- Covers the electronics of a site-carried welding crawler and carries its handles and controls. Datum: the lid's middle.
- Seat: side walls with rebates 8 deep, 158 apart between their steps; end walls from y ±100 to ±110, with M3 threads at x ±70, y ±106. The top must lie flush.
- Foam gasket under the rim: 1.5 thick, to be squeezed to 1.
- Handles: M6 screws at x ±60, y ±95, reaching 8 below the top. Up to 400 N on one handle.
- Sockets, thread 16 with a flat (15 over it), at (20, 16) and (52, 33); stop button, thread 16, at (2, −66). Each has 8 mm of thread or more and a 3 mm nut below.
- Potentiometer: thread 7 across and 7 long, 2 mm nut on top, at (−34, 40).
- Spatter and dust. 300 a year.

The rim wants thickness for handle threads, while the panel parts want a thin wall. So the lid is milled from 8 mm 6061-T6, with a 140 × 168 pocket underneath that leaves 3 mm. The potentiometer's 7 mm thread then passes panel and nut with 2 to spare.

It measures 157.4 × 220, 0.3 clear of each side wall. The underside is cut 1 mm deep up to y ±103.5. Beyond that the ends seat metal to metal, so the foam is squeezed to 1 mm however hard the screws are drawn.

The handle threads lie outside the pocket and keep 7 mm of depth. With 400 N on one handle, the two nearest M3 screws share 400 × 201 / 212 = 379 N, about 38 MPa each. Their heads sink 3.3 into counterbores. The socket holes are 16.2 with a flat, which stops a socket turning when its plug is screwed on.

The model, in OpenSCAD:

```openscad
// Lid.

$fn = 96;
EPS = 0.01;

SIDES = [-1, 1];
CLEAR = 3.4;  // M3
COUNTERBORE = 6;
INNER_X = 74;
INNER_Y = 100;
WALL = 10;
LID_T = 8;
PANEL_T = 3;
LID_POCKET = [140, 168];
POCKET_R = 8;
LID_LEDGE = 5;  // the lid lies in a rebate of each side plate
LID_PLAY = 0.3;
LID_SEAL_ROOM = 1;
LID_SEAL_Y = 103.5;
LID_SCREW_X = 70;
LID_SCREW_Y = 106;
LID_SINK = 3.3;
HANDLE_Y = 95;
HANDLE_PITCH = 120;
HANDLE_HOLE = 6;
SOCKET_D = 16;
SOCKET_FLAT = 7;
TRIGGER_SOCKET = [20, 16];
WEAVER_SOCKET = [52, 33];
STOP_BUTTON = [2, -66];
TRIM_POT = [-34, 40];
POT_D = 7;
PANEL_HOLE = SOCKET_D + 0.2;
PANEL_FLAT = SOCKET_FLAT + 0.1;
POT_HOLE = POT_D + 0.2;

LID_X = INNER_X + LID_LEDGE - LID_PLAY;
LID_Y = INNER_Y + WALL;
THROUGH = LID_T + EPS;
LID_SCREWS = [for (a = SIDES, b = SIDES) [a * LID_SCREW_X, b * LID_SCREW_Y]];
HANDLE_SCREWS = [for (b = SIDES, a = SIDES) [a * HANDLE_PITCH / 2, b * HANDLE_Y]];

// Holes down from the top face.
module hole(spots, d, depth) {
    for (p = spots)
        translate([p[0], p[1], -depth])
            cylinder(d = d, h = depth + EPS);
}

module counterbored(spots, sink, depth) {
    hole(spots, CLEAR, depth);
    hole(spots, COUNTERBORE, sink);
}

// Panel hole of a GX16 socket, with the flat that keeps it from turning.
module socket_hole() {
    difference() {
        circle(d = PANEL_HOLE);
        translate([PANEL_FLAT, -PANEL_HOLE / 2])
            square(PANEL_HOLE);
    }
}

difference() {
    translate([-LID_X, -LID_Y, -LID_T])
        cube([2 * LID_X, 2 * LID_Y, LID_T]);

    translate([-LID_X - EPS, -LID_SEAL_Y, -LID_T - EPS])
        cube([2 * (LID_X + EPS), 2 * LID_SEAL_Y, LID_SEAL_ROOM + EPS]);

    translate([0, 0, -LID_T - EPS])
        linear_extrude(LID_T - PANEL_T + EPS)
            offset(r = POCKET_R)
                square(LID_POCKET - 2 * [POCKET_R, POCKET_R], center = true);

    for (socket = [TRIGGER_SOCKET, WEAVER_SOCKET])
        translate([socket[0], socket[1], -THROUGH])
            linear_extrude(THROUGH + EPS)
                socket_hole();

    hole([STOP_BUTTON], PANEL_HOLE, THROUGH);
    hole([TRIM_POT], POT_HOLE, THROUGH);
    hole(HANDLE_SCREWS, HANDLE_HOLE, THROUGH);
    counterbored(LID_SCREWS, LID_SINK, THROUGH);
}
```
